- Holds one of a drone's four legs under its 2 mm bottom plate.
- Datum: where the leg's axis meets the plate's underside; x outboard, y along the body.
- Leg: 20 mm tube, ground to 19.9 mm over its top 48 mm, leaning outward 21.5° from vertical, with its mitred top bearing on the plate. An M4 bolt crosses it along y, 35 mm down the leg.
- Two M4 arm bolts end 6 mm below the plate and must be held here. At the rear right corner they come at (-20.1, -10.6) and (9.6, 19.1) mm; neighbouring corners are mirror images.
- The arm lies over the plate and leaves 3 mm of height there.
- The body's plastic floor lies 12 mm below the plate, with a 45 x 28 mm slot for the leg, long in x and centred 8.5 mm outboard of the datum.
- Load: 294 N upward at the skid, 433 mm down the leg.
- Wet below the floor. 4,000 a year.

At 4,000 a year a die pays, provided one casting serves all corners. So the flange has four M4 threads: the two the arm bolts need, and their mirror images. At any corner two take arm bolts and two take short button-head screws from above, whose 2.2 mm heads clear the arm.

The material is A380, powder coated. The die draws along the leaning bore, which is then core-drilled, since the draft leaves up to 2.9 mm on the diameter, and reamed to 20 mm right through, so the leg's top reaches the plate. The socket is 46 mm long, with a 2.5 mm wall just above its chamfered mouth that thickens upward with the draft. It passes the 28 mm slot.

The flange is 7 mm thick, enough for the arm bolts' 6 mm and clear of the floor. In the hard landing, 294 N acts 159 mm outboard and makes 47 N m. Across the 29.7 mm between the screw pairs, that is about 0.8 kN a screw.

A 4.2 mm cross hole takes the leg's bolt.

The model, in build123d:

```python
"""Leg socket."""

import math
from collections import namedtuple
from build123d import *

ARM_Z = 455
ARM_ANGLES = (-45, 45, 135, 225)  # front right, rear right, rear left, front left
DRAFT = 1.5
PITCH = {3: 0.5, 4: 0.7, 5: 0.8, 6: 1.0}
BOTTOM_Z = 428
CLAMP_RS = (110, 152)
CLAMP_BOLT = 26
SKID_X = 275
SKID_Z = 25
LEG_Y = 70
SPLAY = 21.5
LEG_D = 20
LEG_L = (BOTTOM_Z - SKID_Z) / math.cos(math.radians(SPLAY))
LEG_TOP_X = SKID_X - LEG_L * math.sin(math.radians(SPLAY))
LEG_SOCKET_D, LEG_SOCKET_L, LEG_FLANGE_T, LEG_BOLT_DROP = 25, 46, 7, 35
ARMS = [Rot(0, 0, a) * Pos(0, 0, ARM_Z) for a in ARM_ANGLES]


def point(frame, x=0, y=0, z=0):
    return tuple(round(v, 3) + 0.0 for v in (frame * Pos(x, y, z)).position)


def way(frame, x=0, y=0, z=0):
    return tuple(round(v, 6) + 0.0 for v in ((frame * Pos(x, y, z)).position - frame.position).normalized())


def slope(degrees):
    return math.tan(math.radians(degrees))


CLAMP_BOLTS = [point(arm, r, side)[:2] for arm in ARMS for r in CLAMP_RS for side in (-CLAMP_BOLT, CLAMP_BOLT)]
Bore = namedtuple("Bore", "at along d depth tap sink", defaults=(0, 0))
UP = (0, 0, 1)


def turned(*profile, axis=Axis.Z):
    """A solid of revolution from (radius, z) corners, or from (x, radius) corners about X."""
    with BuildPart() as part:
        with BuildSketch(Plane.XZ) as section:
            Polygon(*profile, align=None)
        revolve(section.sketch, axis=axis)
    return part.part


def bores(holes):
    """What the drill takes away; threads are plain, at the major diameter."""
    cuts = []
    for h in holes:
        r, core = h.d / 2, (h.d - PITCH[h.d] if h.tap else h.d) / 2
        mouth = [(h.sink / 2, -1), (h.sink / 2, 0), (r, h.sink / 2 - r)] if h.sink else [(r, -1)]
        thread = [(r, h.tap), (core, h.tap)] if h.tap else []
        cuts.append(Plane(origin=h.at, z_dir=h.along) * turned((0, -1), *mouth, *thread, (core, h.depth), (0, h.depth + core / slope(59))))
    return cuts


def tapered(sketch, z0, z1, draft=DRAFT):
    """The sketch at height z0, drawn to z1 and growing smaller by the draft."""
    with BuildPart() as part:
        extrude(Pos(0, 0, z0) * sketch, amount=abs(z1 - z0), dir=(0, 0, z1 - z0), taper=draft)
    return part.part


def outline(corners, radius=0):
    with BuildSketch() as sketch:
        Polygon(*corners, align=None)
        if radius:
            fillet(sketch.vertices(), radius)
    face = sketch.face()
    return Sketch([face if face.normal_at().Z > 0 else -face])


LEG_TOP = Rot(0, SPLAY, 0)  # the bottom plate's underside, seen from the top of a leg
LEG_FLANGE_HOLES = [(x - LEG_TOP_X, s * (y - LEG_Y)) for x, y in CLAMP_BOLTS if x > y > 0 for s in (-1, 1)]


def leg_socket_casting():
    """z runs up the leg; the flange lies under the plate"""
    lean = math.cos(math.radians(SPLAY))
    (x0, y0), (x1, y1) = [(x * lean, abs(y)) for x, y in LEG_FLANGE_HOLES[::2]]
    plate = Plane(LEG_TOP)
    with BuildPart() as part:
        add(tapered(outline([(x0 - 9, -y0 - 4), (x1 + 6, -y1 - 9), (x1 + 8, 0), (x1 + 6, y1 + 9), (x0 - 9, y0 + 4)], 4), 14, -22))
        split(bisect_by=plate.offset(-LEG_FLANGE_T), keep=Keep.TOP)
        add(turned((0, 10), (LEG_SOCKET_D / 2 + 1.1, 10), (LEG_SOCKET_D / 2, -LEG_SOCKET_L), (0, -LEG_SOCKET_L)))
        split(bisect_by=plate, keep=Keep.BOTTOM)
        add(leg_socket_core(), mode=Mode.SUBTRACT)
    return part.part


def leg_socket_core():
    return turned((0, 12), (LEG_D / 2 - 1.6, 12), (LEG_D / 2 - 0.35, -LEG_SOCKET_L), (0, -LEG_SOCKET_L))


LEG_SOCKET_SEAT = Bore((0, 0, -LEG_SOCKET_L), UP, LEG_D, LEG_SOCKET_L + 8, sink=LEG_D + 1.6)
LEG_SOCKET_HOLES = ([Bore(point(LEG_TOP, x, y), way(LEG_TOP, z=-1), 4, LEG_FLANGE_T + 3.2, LEG_FLANGE_T + 1.5) for x, y in LEG_FLANGE_HOLES]
                    + [Bore((0, 13, -LEG_BOLT_DROP), (0, -1, 0), 4.2, 27)])

with BuildPart() as part:
    add(leg_socket_casting())
    add(bores([LEG_SOCKET_SEAT, *LEG_SOCKET_HOLES]), mode=Mode.SUBTRACT)

result = part.part
```
